Three nested compression springs help a robot's shoulder; this part houses them and swings between two ears 390 mm apart. The datum is where the swing axis crosses the rod axis, with z toward the rod's exit.

Each swing shaft seats on a face 192 mm out, with a 50 mm spigot 9 long and a central M16. The springs, 300, 230 and 172 mm outside, push forward on seats at z 354, 362 and 370. The piston behind them is 278 across, and its back comes to z -132. At z 408 a rod guide goes in: spigot 100, flange 168, six M10 on 138.

A rear plate at z -138 closes the housing with six M10 at radius 178, in pairs 21° apart at -80°, 40° and 160°. The springs push with 60 kN at most, and with 30 kN on the plate before the unit is hung. Dusty hall. 1,500 a year.

The springs need a pot with one strong end, and the trunnions should be one piece with it. A sand casting in ductile iron gives both; the core is open at the rear, so it is well held and easily cleaned out.

The bore is 318 mm, 9 mm clear of the outer spring all round. The wall is 10 to 12 mm: 60 kN over its smallest ring of 10,300 mm² is only 6 N/mm². The front wall takes the springs in bending, so it is about 33 mm thick under the outer one. Three 8 mm steps in it centre the springs.

Two tapering bosses carry the shafts at 30 kN each. Their faces are 384 mm apart, 3 mm inside each ear. At the rear, three lobes hold the plate's screws, each loaded with 5 kN during assembly; between the lobes the flange draws in.

CAD program (CadQuery, mm):

```python
"""Balancer housing."""

import math
import cadquery as cq

PITCH = {10: 1.5, 12: 1.75, 16: 2}  # ISO 261
STOCK = 3  # machining allowance on iron castings
LEAD = 1  # lead-in chamfer


def polar(radius, angle):
    return radius * math.cos(math.radians(angle)), radius * math.sin(math.radians(angle))


SPRINGS = {"Outer spring": (30, 300, 6, 690), "Middle spring": (24, 230, 8, 675), "Inner spring": (19, 172, 10.5, 635)}  # wire, outside, active coils, free length
CAN_REAR, CAN_FRONT, CAN_NOSE, SPRING_SEAT, SEAT_STEP = -138, 385, 408, 370, 8
SPRING_SEATS = {name: SPRING_SEAT - SEAT_STEP * k for name, k in zip(SPRINGS, (2, 1, 0))}  # steps in housing and piston centre each spring
CAN_STEPS = [(SPRINGS[name][1] / 2 + 2, z) for name, seat in reversed(SPRING_SEATS.items()) for z in (seat, seat - SEAT_STEP)]
CAN = [(159, CAN_REAR - STOCK), (171, CAN_REAR - STOCK), (169, CAN_FRONT), (92, CAN_FRONT + 4), (88, CAN_NOSE + STOCK), (47, CAN_NOSE + STOCK), (47, SPRING_SEAT), *CAN_STEPS, (159, 330)]
CAN_PLUG = (0, 174, 135)
CAN_LOBES = [-80 + 120 * k + side for k in range(3) for side in (-10.5, 10.5)]
CAN_FLANGE = [circle for a, b in zip(CAN_LOBES[::2], CAN_LOBES[1::2]) for circle in ((*polar(174, a), 16), (*polar(174, b), 16), (*polar(50, (a + b) / 2 + 240), 224))]
BOSS_FACE, BOSS_SEAT = 192, (50, 10)


def outline(circles, height):
    """The closed wire of the circles and their tangents."""
    normals = [math.atan2(b[1] - a[1], b[0] - a[0]) - math.acos((a[2] - b[2]) / math.dist(a[:2], b[:2])) for a, b in zip(circles, circles[1:] + circles[:1])]
    rim = lambda c, angle: (c[0] + c[2] * math.cos(angle), c[1] + c[2] * math.sin(angle))
    wire = cq.Workplane("XY", origin=(0, 0, height)).moveTo(*rim(circles[0], normals[-1]))
    for k, circle in enumerate(circles):
        start, end = normals[k - 1], normals[k]
        sweep = (end - start) % math.tau
        wire = wire.threePointArc(rim(circle, start + sweep / 2), rim(circle, end)).lineTo(*rim(circles[(k + 1) % len(circles)], end))
    return wire.close()


def polygon(corners, fillets):
    """The sketch inside corners (u, v), with fillets (u, v, radius) at some of them."""
    sketch = cq.Sketch().polygon([*corners, corners[0]])
    for u, v, radius in fillets:
        sketch = sketch.vertices(cq.selectors.NearestToPointSelector((u, v, 0))).fillet(radius).reset()
    return sketch


def bore(d, depth):
    """What the mill takes for a bore down from the origin, with its lead-in."""
    r = d / 2
    return (
        cq.Workplane("XZ")
        .polyline([(0, -depth), (r, -depth), (r, -LEAD), (r + LEAD, 0), (0, 0)])
        .close()
        .revolve(360, (0, 0, 0), (0, 1, 0))
    )


# Casting
flange = outline(CAN_FLANGE, CAN_REAR - STOCK).extrude(45 + STOCK).faces(">Z").edges().fillet(2.5)
trunnion = (
    cq.Workplane("ZX")
    .placeSketch(polygon([(0, 140), (62, 140), (48, 180), (46, BOSS_FACE + STOCK), (0, BOSS_FACE + STOCK)], [(48, 180, 10)]))
    .revolve(360, (0, 0, 0), (0, 1, 0))
)
plug_boss = (
    cq.Workplane("XZ", origin=(0, 150, CAN_PLUG[2]))
    .circle(15)
    .extrude(-(CAN_PLUG[1] - 150))
    .faces(">Y").edges().fillet(2)
)
inside = cq.Workplane("XY", origin=(0, 0, CAN_REAR - 10)).circle(CAN[0][0] + 3).extrude(SPRING_SEAT - CAN_REAR + 10)
wall = (
    cq.Workplane("XZ")
    .placeSketch(polygon(CAN, [(169, CAN_FRONT, 22), (92, CAN_FRONT + 4, 10)]))
    .revolve(360, (0, 0, 0), (0, 1, 0))
)
can = flange.union(trunnion).union(trunnion.mirror("YZ")).union(plug_boss).cut(inside).union(wall)

# End plate face, guide face and guide bore
can = (
    can
    .cut(cq.Workplane("XY", origin=(0, 0, CAN_REAR)).circle(193).extrude(-STOCK))
    .cut(cq.Workplane("XY", origin=(0, 0, CAN_NOSE)).circle(92).extrude(STOCK))
    .cut(bore(100, CAN_NOSE - SPRING_SEAT + 1).translate((0, 0, CAN_NOSE)))
)

# Trunnion faces, their seats and the threads for the shaft screws
for side in (-1, 1):
    face = cq.Workplane("YZ", origin=(side * BOSS_FACE, 0, 0))
    can = (
        can
        .cut(face.circle(49).extrude(side * STOCK))
        .cut(bore(*BOSS_SEAT).rotate((0, 0, 0), (0, 1, 0), side * 90).translate((side * BOSS_FACE, 0, 0)))
        .cut(face.circle(16 / 2).extrude(-side * (BOSS_SEAT[1] + 28 + 2 * PITCH[16])))
    )

# Threads for the end plate, the guide and the plug
end_plate_threads = (
    cq.Workplane("XY", origin=(0, 0, CAN_REAR))
    .pushPoints([polar(178, a) for a in CAN_LOBES])
    .circle(10 / 2)
    .extrude(45 + 2 * PITCH[10])
)
guide_threads = (
    cq.Workplane("XY", origin=(0, 0, CAN_NOSE))
    .polarArray(138 / 2, 0, 360, 6)
    .circle(10 / 2)
    .extrude(-(CAN_NOSE - SPRING_SEAT + 2 * PITCH[10]))
)
plug_thread = cq.Workplane("XZ", origin=CAN_PLUG).circle(12 / 2).extrude(16 + 2 * PITCH[12])  # closes the thread for a lifting eye

result = can.cut(end_plate_threads).cut(guide_threads).cut(plug_thread)
```
